The upper of two frame plates, 22 mm apart, in a folding quadcopter for dry weather (1,000 a year) holds four arms on M2.5 pivot screws at (±40.5, −103) and (±68, 102) mm from the craft's middle, nose toward −y. Front arms open 25° ahead of the cross axis and fold straight aft, rear ones open 32° behind it and fold straight forward; at each end a 13 mm wide clip, 35 mm out, takes 2.5 mm screws 10 and 19 mm beside the arm's axis and, with the arm open, pushes up with 45 N, and the arm's root, reaching 26 mm out, should be visible from above. M3 posts meet it at (±22, −116.5), (±29.5, 102), (±17.5, −49.5) and (±17.5, 57.5), 1.5 mm webs at x ±35 from y 96.5 to 106, and a mast with four M2.5 holes, at 45° to the craft's axis, on a 22 mm circle at (0, 113.5); leads rise at y −29 and 40, and folded motor plates leave 54 mm for the spine.

The arms need broad support at nose and tail and room between, so the plate is an H. It is 1.5 mm carbon-epoxy with layers at 0/90° and ±45°, about 40 GPa, and weighs about 40% less than aluminium. A front shoulder, 35 mm long to the clip and on average 38 mm wide without its window, rises by 22.5 × 35³ / (3 × 40,000 × 10.7) = 0.75 mm if the lower plate takes half of the 45 N, and tips the motor by 1.2°. Phenolic laminate, which insulates and is a little lighter, is too limp: at 7 GPa the shoulder would rise by 4.3 mm and tip the motor by 7°. The lower plate takes its half only if it is as stiff, so its designer is asked for the same 1.5 mm carbon-epoxy. The carbon conducts, so bare contacts must stay off it.

- The spine is 50 mm wide, 2 mm clear of the folded motor plates on each side.
- The shoulders reach 40 mm out along each open arm, past the screws of the clips that push up there.
- Two windows over each root, one along the open arm and one along the folded arm, show where it stands.
- The mast's holes are slots that also take a smaller bolt circle; a second set at y 68 is a spare place, for use only with the deck off its four posts on the spine: the deck ends at y 63, and the mast's 21 mm locking nut would run 5.5 mm into it.
- Windows in the spine pass the leads, and three chevrons lighten the nose.
- The webs' tabs enter 1.7 mm slots, 0.2 mm wider than the webs.

The tightest inner curves are the web slots' ends, with 0.85 mm radii, which a 1.5 mm cutter can follow.

The model, in build123d:

```python
"""Upper plate."""

from build123d import *

PLATE_T = 1.5  # carbon-epoxy, layers at 0/90 and +-45 degrees
GAP = 22  # between the two frame plates
ARM_Z = 188  # arm tubes' axes above the floor
M25_CLEAR = 2.7
M3_CLEAR = 3.2
FRONT_PIVOT, FRONT_OPEN, FRONT_SHUT, FRONT_L = (40.5, -103), -25, 90, 130
REAR_PIVOT, REAR_OPEN, REAR_SHUT, REAR_L = (68, 102), 32, -90, 109
CLIP_AT = 35
CLIP_BACK = 22.5
CLIP_SCREWS = (10, 19)  # from the arm's axis
SPINE_W, TIP_AT, TIP_NOSE = 50, 40, 10
NOSE_EDGE = [(0, -127.5), (31, -123.5)]
NOSE_FLANK = [(50, -80), (50, -65), (SPINE_W / 2, -51)]
TAIL_FRONT = REAR_PIVOT[1] - TIP_AT
TAIL_FLANK = [(SPINE_W / 2, TAIL_FRONT), (75.5, TAIL_FRONT), (75.5, 77)]
NOTCH_Y = 112.5
TAIL_EDGE = [(42.5, NOTCH_Y), (29, NOTCH_Y), (15.5, 130.5), (0, 130.5)]
CORNER_R = 1.1
OPEN_SLOT, OPEN_SLOT_AT, OPEN_SLOT_OFF = (21, 9), 18, 1.5
SHUT_SLOT_FROM, SHUT_SLOT_TO, SHUT_SLOT_W, SHUT_SLOT_POINT = 12, 29, 6, 5
CHEVRON_Y, CHEVRON_PITCH, CHEVRON_W, CHEVRON_HALF, CHEVRON_DROP = -114, 8.5, 5, 23, 13.5
POSTS = [(22, -116.5), (29.5, 102)]
MAST_Y = 113.5
SPARE_MAST_Y = 68
MAST_SLOT = (8.5, 11)
WINDOW_Y, WINDOW_X, WINDOW = 39, 7.5, (10, 20)
SPINE_WINDOW_YS, SPINE_WINDOW = (18, -18), (20, 10)  # the second in the lower plate only
SIDE_SLOT_X, SIDE_SLOT_YS, SIDE_SLOT = 22.5, (-42, 8), (14, 1.8)
SIGNAL_WINDOW_Y, SIGNAL_WINDOW = -29, (26, 12)
WEB_X = 35
WEB_PLAY = 0.2
WEB_TAB = (96.5, 106)
DECK_POSTS = [(17.5, -49.5), (17.5, 57.5)]


def both_sides(points):
    return [(side * x, y) for x, y in points for side in (1, -1)]


class Arm:
    """One folding arm: x runs out along the tube from the pivot, z is up."""

    def __init__(self, name, side, pivot, opened, shut, length):
        self.name, self.side, self.length = name, side, length
        self.pivot = (side * pivot[0], pivot[1])
        self.heading = 90 + side * (opened - 90)
        self.swing = abs(shut - opened)
        self.sense = side if shut > opened else -side  # +1 folds anticlockwise
        self.flat = Pos(*self.pivot) * Rot(0, 0, self.heading)
        self.flat_shut = self.flat * Rot(0, 0, self.sense * self.swing)
        self.place = Pos(0, 0, ARM_Z) * self.flat
        self.motor = self.place * Pos(length, 0, GAP / 2 + PLATE_T)
        self.open_clip = self.flat * Pos(CLIP_AT, 0) * Rot(0, 0, 180 if self.sense > 0 else 0)
        self.shut_clip = self.flat_shut * Pos(CLIP_AT, 0) * Rot(0, 0, 0 if self.sense > 0 else 180)

    def point(self, along, across=0, up=0):
        return tuple((self.place * Pos(along, across, up)).position)

    def way(self, along, across=0):
        return tuple(Vector(along, across, 0).rotate(Axis.Z, self.heading))


ARMS = [Arm("front left", 1, FRONT_PIVOT, FRONT_OPEN, FRONT_SHUT, FRONT_L), Arm("front right", -1, FRONT_PIVOT, FRONT_OPEN, FRONT_SHUT, FRONT_L),
        Arm("rear left", 1, REAR_PIVOT, REAR_OPEN, REAR_SHUT, REAR_L), Arm("rear right", -1, REAR_PIVOT, REAR_OPEN, REAR_SHUT, REAR_L)]
CLIPS = [a.open_clip for a in ARMS] + [a.shut_clip for a in ARMS]
CLIP_HOLES = [tuple((clip * Pos(0, y)).position)[:2] for clip in CLIPS for y in CLIP_SCREWS]


def frame_outline():
    """The H that both frame plates share, with the pivots' and posts' holes and the windows."""
    front, rear = ARMS[0], ARMS[2]
    half = [*NOSE_EDGE, front.point(TIP_AT, -CLIP_BACK)[:2], front.point(TIP_AT, TIP_NOSE)[:2], *NOSE_FLANK,
            *TAIL_FLANK, rear.point(TIP_AT, -TIP_NOSE)[:2], rear.point(TIP_AT, CLIP_BACK)[:2], *TAIL_EDGE]
    flank = [(SHUT_SLOT_FROM + SHUT_SLOT_POINT, SHUT_SLOT_W / 2), (SHUT_SLOT_TO, SHUT_SLOT_W / 2)]
    with BuildSketch() as pointed:
        Polygon(*flank[::-1], (SHUT_SLOT_FROM, 0), *[(x, -y) for x, y in flank], align=None)
        fillet(pointed.vertices(), CORNER_R)
    with BuildSketch() as sketch:
        Polygon(*half[:-1], *[(-x, y) for x, y in half[-2:0:-1]], align=None)
        fillet(sketch.vertices(), CORNER_R)
        with Locations(*[a.flat * Pos(OPEN_SLOT_AT, a.sense * OPEN_SLOT_OFF) for a in ARMS]):
            RectangleRounded(*OPEN_SLOT, CORNER_R, mode=Mode.SUBTRACT)
        with Locations(*[a.flat_shut for a in ARMS]):
            add(pointed.sketch, mode=Mode.SUBTRACT)
        with Locations(*[a.pivot for a in ARMS]):
            Circle(M25_CLEAR / 2, mode=Mode.SUBTRACT)
        with Locations(*both_sides(POSTS)):
            Circle(M3_CLEAR / 2, mode=Mode.SUBTRACT)
        with Locations(*both_sides([(WINDOW_X, WINDOW_Y)])):
            RectangleRounded(*WINDOW, 2, mode=Mode.SUBTRACT)
        with Locations((0, SPINE_WINDOW_YS[0])):
            RectangleRounded(*SPINE_WINDOW, 2, mode=Mode.SUBTRACT)
    return sketch.sketch


def up(points, z):
    return [Pos(x, y, z) for x, y in points]


chevron = [(0, 0), (CHEVRON_HALF, CHEVRON_DROP), (CHEVRON_HALF, CHEVRON_DROP + CHEVRON_W), (0, CHEVRON_W), (-CHEVRON_HALF, CHEVRON_DROP + CHEVRON_W), (-CHEVRON_HALF, CHEVRON_DROP)]
with BuildSketch() as vent:
    Polygon(*chevron, align=None)
    fillet(vent.vertices(), CORNER_R)
with BuildPart() as plate:
    with BuildSketch():
        add(frame_outline())
        with Locations(*[(0, CHEVRON_Y + k * CHEVRON_PITCH) for k in range(3)]):
            add(vent.sketch, mode=Mode.SUBTRACT)
        with Locations((0, MAST_Y), (0, SPARE_MAST_Y)):
            Circle(M3_CLEAR / 2, mode=Mode.SUBTRACT)
            with PolarLocations(sum(MAST_SLOT) / 2, 4, 45):
                SlotCenterToCenter(MAST_SLOT[1] - MAST_SLOT[0], M25_CLEAR, mode=Mode.SUBTRACT)
        with Locations(*CLIP_HOLES):
            Circle(M25_CLEAR / 2, mode=Mode.SUBTRACT)
        with Locations(*both_sides(DECK_POSTS)):
            Circle(M3_CLEAR / 2, mode=Mode.SUBTRACT)
        with Locations(*both_sides([(SIDE_SLOT_X, y) for y in SIDE_SLOT_YS])):
            SlotOverall(*SIDE_SLOT, rotation=90, mode=Mode.SUBTRACT)
        with Locations(*both_sides([(WEB_X, sum(WEB_TAB) / 2)])):
            SlotCenterToCenter(WEB_TAB[1] - WEB_TAB[0], PLATE_T + WEB_PLAY, rotation=90, mode=Mode.SUBTRACT)
        with Locations((0, SIGNAL_WINDOW_Y)):
            RectangleRounded(*SIGNAL_WINDOW, 2, mode=Mode.SUBTRACT)
    extrude(amount=PLATE_T)

result = plate.part
```
